Two heated shoes seal cover tape onto carrier tape, one along each edge. Heights are from the sealing edge, in millimetres.
- Work at 140 to 180 °C, 200 °C at most. Each seam gets at least 50 N, and 87 N at full air pressure, against a hard flat anvil.
- The tape advances up to 40 between strokes, and the seam may have no gaps.
- On narrow tapes the front seam's centreline lies 0.45 from the track's wall, and the pockets may begin at 0.7; at the rear both are 2.5 more.
- The opposite shoe's centreline comes as near as 5.
- Heat comes from a block with an upright face 44 long, from height 5.3 to 26.3, set 2.8 outside the centreline. It has two M3 threads, 24 apart, at height 17.8.
- A plastic roof lies at height 26.8.
- The edge is cleaned daily with a brass brush.
- 240 a year.

Beside a narrow tape's pockets there is room for half a millimetre of seam, so the sealing land is 0.4 wide. At the front it ends 0.65 from the wall, just short of the pockets. At 44 long it overlaps the last seam by 4 on the longest step. The smallest force then gives 50 / (44 × 0.4) = 2.8 MPa, the largest 4.9 MPa.

So narrow an edge must survive hard contact and brushing. The shoe is O1 tool steel, milled soft, hardened, then ground on the land and on the back that takes the heat.

It is a plate 3 thick. The face toward the pockets is plumb, and a 45° bevel on the outside widens the land to full thickness within 2.6, which keeps the path for heat short. The two M3 screws are countersunk: at the narrowest setting the shoes' faces are 4.6 apart, and two cap heads of 3 would collide.

CAD program (OpenSCAD, mm):

```openscad
// Shoe, drawn lifted: z = 0 is the anvil's face, and the sealing edge, from which the brief's heights count, lies at z = 4.7.
// y = 0 is the seam's centreline, +y points away from the pockets.

$fn = 96;

CLEAR_M3 = 3.4;  // ISO 273 clearance hole
SHOE_L = 44;
SHOE_LIFT = 4.7;
SEAM_W = 0.4;
SHOE_T = 3;
HEAT_BLOCK_Y = SHOE_T - SEAM_W / 2;
STACK_Z = [10, 31];
SHOE_SCREW_Z = 22.5;
SHOE_HOLES = 24;

face = -SEAM_W / 2;
eps = 0.01;

// A clearance hole of diameter d along +z, with a 90 degree sink for an M(m) screw at its start.
module countersink(m, d, depth) {
    translate([0, 0, -eps])
        cylinder(d = d, h = depth + 2 * eps);
    translate([0, 0, -eps])
        cylinder(r1 = 1.12 * m + eps, r2 = m / 2, h = 0.62 * m + eps);
}

difference() {
    // Drawn in (y, z), extruded along x
    rotate([90, 0, 90])
        linear_extrude(SHOE_L, center = true)
            polygon([
                [face, SHOE_LIFT],
                [-face, SHOE_LIFT],
                [HEAT_BLOCK_Y, SHOE_LIFT + SHOE_T - SEAM_W],
                [HEAT_BLOCK_Y, STACK_Z[1]],
                [face, STACK_Z[1]]
            ]);

    for (x = [-SHOE_HOLES / 2, SHOE_HOLES / 2])
        translate([x, face, SHOE_SCREW_Z])
            rotate([-90, 0, 0])
                countersink(3, CLEAR_M3, SHOE_T);
}
```
